This piece carries the side port of a vacuum tee. It joins a straight tube, 53 mm outside with a 1.5 mm wall, that lies along X with its axis through the origin. That tube has a 90° vee notch in its −Y side, with flanks at 45° and a sharp root on the axis. The piece points along −Y and meets a flange neck, also 53 × 1.5 mm, squarely at y = −58 mm. Both joints are permanent and must hold high vacuum without pockets that trap gas. In service it sees 3.4 bar gauge inside, 1 bar outside, dry gases, a 150 °C bake, and 250 N sideways at the port's face, 70 mm from the origin. We build 2,000 tees a year.

Both neighbours are 53 × 1.5 mm, so the same 304 tube lets every wall meet edge to edge for a TIG weld. One end is faced square at 58 mm. The other is mitred at 45° on both sides to lie on the notch's flanks.

Full mitres would end in two sharp points at the notch's root. The points would touch first and hold the flanks apart, so the stub starts 0.3 mm short of the axis. It then seats on its flanks, and the weld fuses the small gap shut. The stub is 57.7 mm long at the tips and 31.5 mm at the crotches.

The tube is sawn, faced on the lathe, then stood in a collet while a 90° cutter mills the mitres. The side load gives 250 × 70 / 3,039 mm³ = 5.8 MPa in the plain tube. The seam sees several times that, so it must be fused right through.

The model, in FreeCAD:

```python
"""Branch tube. Plain stub along -Y, mitred on both sides to fit the notch."""

import math

import FreeCAD as App
import Part
from FreeCAD import Vector

LEG = 70  # centre to sealing face, standard for a metric KF50 tee
TUBE_D = 53
WALL = 1.5
BORE_D = TUBE_D - 2 * WALL
SEAM_ANGLE = 90  # each flank halves a corner, so that the walls meet edge to edge inside and out
EAR_GAP = 0.3  # under the stub's two tips, so that it seats on the flanks; the weld fuses it shut
FLANGE_L = 12  # the flange's share of the leg, from its sealing face to the end of its neck
TUBE_END = LEG - FLANGE_L


def seam_vee():
    """The branch's share of the body, seen from above."""
    half_width = LEG * math.tan(math.radians(SEAM_ANGLE / 2))
    vee = Part.makePolygon([
        Vector(0, 0, 0),
        Vector(-half_width, -LEG, 0),
        Vector(half_width, -LEG, 0),
        Vector(0, 0, 0),
    ])
    return Part.Face(vee)


start = Vector(0, -EAR_GAP, 0)
along = Vector(0, -1, 0)
tube = Part.makeCylinder(TUBE_D / 2, TUBE_END - EAR_GAP, start, along)
bore = Part.makeCylinder(BORE_D / 2, TUBE_END - EAR_GAP, start, along)
vee_prism = seam_vee().translated(Vector(0, 0, -TUBE_D)).extrude(Vector(0, 0, 2 * TUBE_D))
branch = tube.cut(bore).common(vee_prism)

result = branch
Part.show(result)
```
